- Ends the lift movement of a robot's leg when the motor is driven on at full force: 2.75 N m at the joint.
- Datum: the lift axis; x measured back along the hip link, y up; depth from the inner face of the link's side plate.
- What lands on it: the edge of a 2 mm thigh plate, at a depth of 1 to 3 mm. The plate is rounded to 12 mm about the axis, and its edges widen by 3.5 degrees each.
- It must land at 92 degrees from level, upwards or downwards, as the leg is used on either side of the robot.
- Two round spacers, 5 mm, stand at x = 27.5, y = ±10.5.
- A shaft at x = 16.5 carries a 10 mm pinion from a depth of 3.5 mm and has a 10.3 mm bearing flange at the plate.
- Another 10.3 mm flange lies at x = 33.
- The side plate has a 2.7 mm hole at x = 24.5, y = 0, for an M2.5 x 6 screw from outside.
- Indoors; twelve a year.

The force should go straight into something solid, so the stop is a block that leans with its back on the two spacers. Round seats of 5.2 mm fit against them; each runs out through the block's side, so it wraps about 140 degrees of its spacer. The thigh's edge presses with a lever of about 10.2 mm, so it pushes with 2.75 / 0.0102 = 270 N, nearly in line with a spacer. The one M2.5 screw only holds the piece in place.

The front has two faces, each sloped by 5.5 degrees: 2 degrees past upright plus the thigh's taper. The plate therefore lands flat on nearly 7 mm of face, about 19 MPa.

Between them a slot of 11.2 mm clears the shaft's pinion and flange.

I cut it from 4 mm 6061-T6, so the 2 mm thigh plate meets it with 1 mm to spare on each side. A laser cuts the whole outline, slopes included. Only the screw's thread is added, in a jig.

CAD program (OpenSCAD, mm):

```openscad
/* Lift stop. Lies against the link's side plate, round the pinion's shaft, with its back against the two spacers.

Here x runs toward the lift axis, which is at x = 66. The face at z = 4 lies against the side plate. */

$fn = 96;

THICK_SHEET = 4;
TEETH_MODULE = 0.5;
MIDDLE_TEETH = 18;
LIFT_TEETH = 48;

LIFT_CENTRES = TEETH_MODULE * (MIDDLE_TEETH + LIFT_TEETH) / 2;
HIP_L = 66;
THIGH_L = 66;
THIGH_ROOT_R = 12;
THIGH_KNEE_R = 16;
THIGH_TAPER = asin((THIGH_KNEE_R - THIGH_ROOT_R) / THIGH_L);
MIDDLE_X = HIP_L - LIFT_CENTRES;
SPACER_D = 5;
SPACER_X = 38.5;
SPACER_Y = 10.5;
HIP_SPACERS = [for (y = [-SPACER_Y, SPACER_Y]) [SPACER_X, y]];
LIFT_RANGE = [-60, 90];
OVERRUN = 2;
LIFT_STOP = LIFT_RANGE[1] + OVERRUN;  // two faces that the thigh plate lands on
LIFT_STOP_H = 12.5;
LIFT_STOP_GAP = 11.2;
LIFT_STOP_SCREW = [41.5, 0];


module circles(places, d) {
    for (place = places)
        translate(place) circle(d = d);
}


module lift_stop_outline() {
    lean = LIFT_STOP + THIGH_TAPER - 90;
    nose = HIP_L - THIGH_ROOT_R / cos(lean);
    corner = HIP_L - (THIGH_ROOT_R + LIFT_STOP_H * sin(lean)) / cos(lean);
    difference() {
        polygon([
            [SPACER_X, -LIFT_STOP_H],
            [corner, -LIFT_STOP_H],
            [nose, 0],
            [corner, LIFT_STOP_H],
            [SPACER_X, LIFT_STOP_H]
        ]);
        hull()
            circles([[MIDDLE_X, 0], [MIDDLE_X + LIFT_STOP_GAP, 0]], LIFT_STOP_GAP);
        circles(HIP_SPACERS, SPACER_D + 0.2);
    }
}


linear_extrude(THICK_SHEET)
    difference() {
        lift_stop_outline();
        translate(LIFT_STOP_SCREW) circle(d = 2.5);
    }
```
